The conveyor drive on a sea-going craft has a planetary gear housing on top of a bevel gearbox. This piece closes the housing from below and carries the output shaft. Depths are from the housing's lower face.

- Housing: 82 mm square, with a round locating rim, 64 inside, 68 outside and 2 high, projecting down.
- Gearbox: upper face 6 mm down, with a 30.1 mm bore on the axis.
- Four M4 screws come up through the gearbox into the housing, on a 60 × 44 pattern.
- Shaft: 8 mm, in two sealed 8 × 22 × 7 ball bearings. A collar rests on the upper one 0.6 mm down; the pinion meets the lower one 20 mm down.
- At peak torque the pinion's teeth push sideways with 336 N, 30.6 mm down.
- Grease inside, spray outside. One a year.

The shaft's alignment decides how both gear sets mesh, so one piece carries both bearings. They can only be 12.4 mm apart. With the tooth force 14.1 mm beyond the lower one, that bearing takes 336 × 26.5 / 12.4 = 718 N. Over 22 × 7 mm of plastic this is 4.7 MPa, which PETG bears.

The piece is an 82 mm square flange, 6 thick, with a 30 mm boss. It is printed solid with the boss up. Printing alone isn't true enough for the seats, so they are milled to 22.1 and the bearings bonded in. The boss is milled too and centres the cover in the gearbox.

A groove takes the housing's rim. It has 0.1 mm of play on the outer side, which does the centring, and 0.4 mm on the inner side and below, so the flat faces close first.

The model, in CadQuery:

```python
"""Drive cover. z points up from the flange's underside, which lies on the gearbox; the housing's lower face, where the brief's depths start, is at z = 6."""

import cadquery as cq

M4_HOLE = 4.5
GLUE_GAP = 0.1
LEAD_IN = 0.5
BEARINGS = {6001: (12, 28, 8, 17.1), 608: (8, 22, 7, 12.5), 6900: (10, 22, 6, 13.8), 6704: (20, 27, 4, 22.4)}  # bore, outside, width, inner ring; all rubber-sealed (2RS)
FLOOR = 6
CARRIER_Z = FLOOR + 0.6
PILOT_RIM, BOSS, BOSS_LENGTH, COLLAR = (64, 68, 2), 30, 14, (12, 1.2)
OUTPUT_BEARING_ZS = (-BOSS_LENGTH, CARRIER_Z - COLLAR[1] - BEARINGS[608][2])
DRIVE_HOUSING = 82
BEVEL_SCREWS = (60, 44)


def turned(*points):
    """Revolves an outline of (radius, z) about z."""
    return cq.Workplane("XZ").polyline(points).close().revolve(360, (0, 0, 0), (0, 1, 0))


def gear_cover(outline):
    """Closes a housing from below; its boss sets the two output bearings 12.4 apart."""
    inside, outside, high = PILOT_RIM
    seat, (low, top) = (BEARINGS[608][1] + GLUE_GAP) / 2, OUTPUT_BEARING_ZS
    web = low + BEARINGS[608][2]
    boss = turned((0, 0), (BOSS / 2, 0), (BOSS / 2, low + LEAD_IN), (BOSS / 2 - LEAD_IN, low), (0, low))
    groove = turned((inside / 2 - 0.4, FLOOR), (inside / 2 - 0.4, FLOOR - high - 0.4), (outside / 2 + 0.1, FLOOR - high - 0.4), (outside / 2 + 0.1, FLOOR))
    seats = turned((0, low), (seat + LEAD_IN, low), (seat, low + LEAD_IN), (seat, web), (seat - 1.2, web), (seat - 1.2, top - 1.2), (seat - 0.3, top), (seat, top),
                   (seat, FLOOR - LEAD_IN), (seat + LEAD_IN, FLOOR), (0, FLOOR))
    return cq.Workplane("XY").placeSketch(outline).extrude(FLOOR).union(boss).cut(groove).cut(seats)


def drive_outline():
    return cq.Sketch().rect(DRIVE_HOUSING, DRIVE_HOUSING).vertices().fillet(5)


result = (
    gear_cover(drive_outline())
    .faces(">Z")
    .workplane(origin=(0, 0, 0))
    .rect(*BEVEL_SCREWS, forConstruction=True)
    .vertices()
    .hole(M4_HOLE, FLOOR)
)
```
